A robot car's wheel is carried and driven by this rotating part, in a housing 19 mm thick. From the housing's middle plane, plain 5.5 mm bores support it from 8.3 to 10.8 mm on the wheel side and from -1.5 to -9.5 mm on the other. A 9-tooth acetal pinion (module 0.5, 25 degrees, profile shift 0.3), 11.25 mm off the axis and lying between 4.5 and 8.15 mm, drives it at 4:1. Another gear, of nylon and greased, spins freely around it between -1.4 and 4.6 mm. On the wheel side a 1.5 mm sheet lies against the housing. Stock wheels need a 5.4 mm section with flats 3.7 mm apart, reaching 9 mm outside the housing; encoder discs need the same section on the inner side, reaching 8 mm out. The tyre, 65 mm across, carries 2.9 N at 28 mm, and a jam gives 0.12 N m. The car steers by skidding, which pushes the tyre sideways at the ground with up to 2.3 N. Make 8,000 a year.

The part is a gear, two journals and two flatted ends. Moulded in one piece, it has no joint to slip under 0.12 N m. I choose nylon, because the driving pinion is acetal and unlike plastics wear each other less. The free gear is nylon too, so there the grease must keep the wear down.

The ratio asks for 36 teeth. They are 3.4 mm wide, from 4.7 to 8.1 mm, just above the free gear. A 7.6 mm boss stands 0.1 mm above the teeth, so the boss rubs on the housing and the teeth do not.

The wheel's flats start at 11.2 mm, beyond the bearing, which keeps the journal round. There the tyre's load gives 2.9 x 16.8 = 49 N mm, and skidding adds up to 2.3 x 32.5 = 75 N mm. On a section modulus of about 10 mm³ across the flats the 124 N mm are 12 MPa, and moist nylon yields at about 40.

A solid 5.4 mm bar would cool slowly and sink, and the journals must stay round. I core it from both ends to the middle, 1.9 mm tapering to 1.6, which leaves the shaft's own wall under 2 mm.

The part in CadQuery (millimetres):

```python
"""Output shaft."""

from math import acos, cos, pi, radians, sin, tan
import cadquery as cq

SIDES = (1, -1)
SHEET = 1.5
CASE_T = 19
MODULE = 0.5
PRESSURE_ANGLE = 20
BACKLASH = 0.03
LARGE_WHEEL = (36, -0.3, 9.4, 8.31, 25)
OUTPUT_Z = (4.7, 8.1, 8.2)  # underside, top of the teeth, thrust face
SHAFT_D, SHAFT_FLATS, SHAFT_OUT, SHAFT_CORE = 5.4, 3.7, 9, (1.9, 1.6)  # TT wheel shaft; cored from both ends to the middle
TAIL_OUT, TAIL_FLAT_L = 8, 6.5  # the inner end is a TT shaft too, for a stock encoder disc
BEARING_BOSS = 7.6


def half_tooth(r, teeth, shift, tip, root, pressure_angle=PRESSURE_ANGLE):
    """The angle from a tooth's middle to its flank at radius r: an involute, and radial under the base circle."""
    angle, pitch, involute = radians(pressure_angle), MODULE * teeth / 2, lambda a: tan(a) - a
    thick = MODULE * (pi / 2 + 2 * shift * tan(angle)) - BACKLASH
    return thick / (2 * pitch) + involute(angle) - involute(acos(min(pitch * cos(angle) / r, 1)))


def toothed(gear, z0, z1):
    """Teeth with fully rounded roots, the first on +x."""
    teeth, _, tip, root = gear[:4]
    half = lambda r: half_tooth(r, *gear)
    foot = root * (1 + pi / teeth - half(root))  # where the root's round meets the flank
    middle = (foot + tip) / 2

    def at(k, r, off):
        angle = 2 * pi * k / teeth + off
        return r * cos(angle), r * sin(angle)

    outline = cq.Workplane("XY", origin=(0, 0, z0)).moveTo(*at(0, foot, -half(foot)))
    for k in range(teeth):
        outline = (
            outline
            .threePointArc(at(k, middle, -half(middle)), at(k, tip, -half(tip)))
            .threePointArc(at(k, tip, 0), at(k, tip, half(tip)))
            .threePointArc(at(k, middle, half(middle)), at(k, foot, half(foot)))
            .threePointArc(at(k, root, pi / teeth), at(k + 1, foot, -half(foot)))
        )
    return outline.close().extrude(z1 - z0)


SHAFT_TIP, TAIL_TIP = CASE_T / 2 + SHAFT_OUT, -CASE_T / 2 - TAIL_OUT
SHAFT_FLAT_Z = CASE_T / 2 + SHEET + 0.2


def shaft_core(tip, side):
    """The cored hole from one end of the output shaft to its middle."""
    return cq.Workplane(
        obj=cq.Solid.makeCone(
            SHAFT_CORE[1] / 2, SHAFT_CORE[0] / 2, abs(tip), cq.Vector(0, 0, 0), cq.Vector(0, 0, side)
        )
    )


under, face, thrust = OUTPUT_Z
shaft = (
    cq.Workplane("XY", origin=(0, 0, TAIL_TIP))
    .circle(SHAFT_D / 2)
    .extrude(SHAFT_TIP - TAIL_TIP)
    .edges("%CIRCLE")
    .chamfer(0.4)
)
shaft = shaft.union(toothed(LARGE_WHEEL, under, face))
shaft = shaft.union(cq.Workplane("XY", origin=(0, 0, face)).circle(BEARING_BOSS / 2).extrude(thrust - face))
for start, length in ((SHAFT_FLAT_Z, SHAFT_OUT), (TAIL_TIP, TAIL_FLAT_L)):  # flats for the wheel and for an encoder disc
    shaft = shaft.cut(
        cq.Workplane("XY", origin=(0, 0, start))
        .rarray(1, SHAFT_FLATS + 2, 1, 2)
        .rect(SHAFT_D, 2)
        .extrude(length)
    )
for tip, side in zip((SHAFT_TIP, TAIL_TIP), SIDES):
    shaft = shaft.cut(shaft_core(tip, side))

result = shaft
```
